The last intermediate gear of a servo consists of a wheel and this pinion, which drives the output. Heights are from the thrust face below it.

1. It turns on a greased 1.5 mm steel pin at about 420 rpm.
2. It meshes with a hardened output wheel: 40 teeth, module 0.4, 20°, shifted in by 0.45 module, teeth thinned by 0.03 for backlash, face from 0.4 to 4.4, centres 9.8 mm, ratio 40:9.
3. It carries a wheel 2.2 mm thick on the same axis, with its underside at 5.0. The wheel's hole can be made to suit.
4. The wheel passes 0.22 N m to it at stall.
5. The upper thrust face is at 7.35. The gear should float 0.15 each way.
6. Quantity: 50,000 a year.

At stall the teeth carry 0.22 / 0.0018 = 122 N. On a 4 mm face, with flank radii of 0.62 and 2.74 mm, that is about 1,500 MPa of contact pressure, so the pinion is 16MnCr5, case-hardened after hobbing.

It has nine teeth, shifted out by 0.45 module to match the wheel. The tips are 4.64 mm across. With a 1.55 bore, 0.7 mm of steel remains under the roots.

The teeth are hobbed over the full 7.05 mm. Over the top 2.2 they are turned down to 3.8 mm, and the carried wheel is pressed onto them. They act as a spline, so no key or weld is needed, and the shoulder they leave sets the wheel's height.

Below, the teeth overhang the output wheel by 0.25. That is more than the float, so the whole face stays in mesh.

The model, in build123d:

```python
"""Pinion 3. z = 0 is its lower end, 0.15 above the thrust face in mid-float; WHEEL_Z and PINION_Z count from the servo's underside."""

from math import acos, cos, pi, radians, sin, tan
from build123d import *

BASE_H, BAND_H = 3.0, 9.0
BAND_TOP = BASE_H + BAND_H
EDGE_BREAK = 0.15
RUNNING = 0.05
JOURNAL = RUNNING  # each gear on its pin, before it is hardened and its wheel is pressed on
DECK_T = 1.4
DECK_TOP = BAND_TOP + DECK_T
STAGES = {1: (0.3, 9, 34), 2: (0.3, 9, 32), 3: (0.3, 9, 32), 4: (0.4, 9, 40)}
PRESSURE_ANGLE, SHIFT, TIP_CUT = 20.0, 0.45, 0.15  # pinions are shifted out and wheels in; the pinions' tips are turned down to a land of 0.47 module
WHEEL_T = {1: 1.0, 2: 1.4, 3: 2.2, 4: 4.0}
PASSING = 0.6
OVERHANG = 0.25
WHEEL_Z = {4: DECK_TOP + 0.5}  # undersides
for gear in (3, 2, 1):
    WHEEL_Z[gear] = WHEEL_Z[gear + 1] + WHEEL_T[gear + 1] + PASSING
PINION_Z = {gear: WHEEL_Z[gear + 1] - OVERHANG for gear in (1, 2, 3)}
STUB_D = {1: 2.8, 2: 2.8, 3: 3.8}  # each pinion's teeth are turned down to this, and its wheel is pressed onto them
PIN_D = {1: 1.2, 2: 1.2, 3: 1.5}


def polar(r, angle):
    return (r * cos(angle), r * sin(angle))


def pinion_form(stage):
    """Module, teeth, shift, backlash, pressure angle, and how far the tips are cut down, in modules."""
    return (STAGES[stage][0], STAGES[stage][1], SHIFT, 0.0, PRESSURE_ANGLE, TIP_CUT)


def tip_d(form):
    return form[0] * (form[1] + 2 + 2 * form[2] - 2 * form[5])


def root_d(form):
    return form[0] * (form[1] - 2.5 + 2 * form[2])


def half_tooth(form, r):
    """Half the angle that an involute tooth takes at radius r."""
    module, teeth, shift, backlash, angle, _ = form
    a = radians(angle)
    roll = acos(min(1.0, module * teeth * cos(a) / 2 / r))
    return (pi / 2 + 2 * shift * tan(a) - backlash / module) / teeth + (tan(a) - a) - (tan(roll) - roll)


def gear_outline(form, z):
    """Involute teeth at height z, the first on +X."""
    module, teeth, _, _, angle, _ = form
    root, tip = root_d(form) / 2, tip_d(form) / 2
    foot = max(root, module * teeth * cos(radians(angle)) / 2)
    flank = (foot, 0.6 * foot + 0.4 * tip, tip)
    with BuildSketch(Plane.XY.offset(z)) as outline:
        with BuildLine():
            for k in range(teeth):
                at, pitch, gap = 2 * pi * k / teeth, 2 * pi / teeth, half_tooth(form, foot)
                for side in (-1, 1):
                    ThreePointArc(*[polar(r, at + side * half_tooth(form, r)) for r in flank])
                    if foot > root:
                        Line(polar(root, at + side * gap), polar(foot, at + side * gap))
                ThreePointArc(*[polar(tip, at + side * half_tooth(form, tip)) for side in (-1, 0, 1)])
                ThreePointArc(*[polar(root, at + turn) for turn in (gap, pitch / 2, pitch - gap)])
        make_face()
    return outline.sketch


def turned(points):
    """A half section, as (radius, z), to revolve about Z."""
    with BuildSketch(Plane.XZ) as half:
        Polygon(*points, align=None)
    return half.sketch


def pinion_blank(gear):
    """Half section of a compound gear's pinion: teeth from z = 0, then the stub for its wheel."""
    tip, stub, bore = tip_d(pinion_form(gear + 1)) / 2, STUB_D[gear] / 2, (PIN_D[gear] + JOURNAL) / 2
    shoulder = WHEEL_Z[gear] - PINION_Z[gear]
    top = shoulder + WHEEL_T[gear]
    return [(bore, 0), (tip, 0), (tip, shoulder), (stub, shoulder), (stub, top - EDGE_BREAK), (stub - EDGE_BREAK, top), (bore, top)]


gear = 3

with BuildPart() as part:
    revolve(turned(pinion_blank(gear)), Axis.Z)
    extrude(gear_outline(pinion_form(gear + 1), 0), amount=10, mode=Mode.INTERSECT)

result = part.part
```
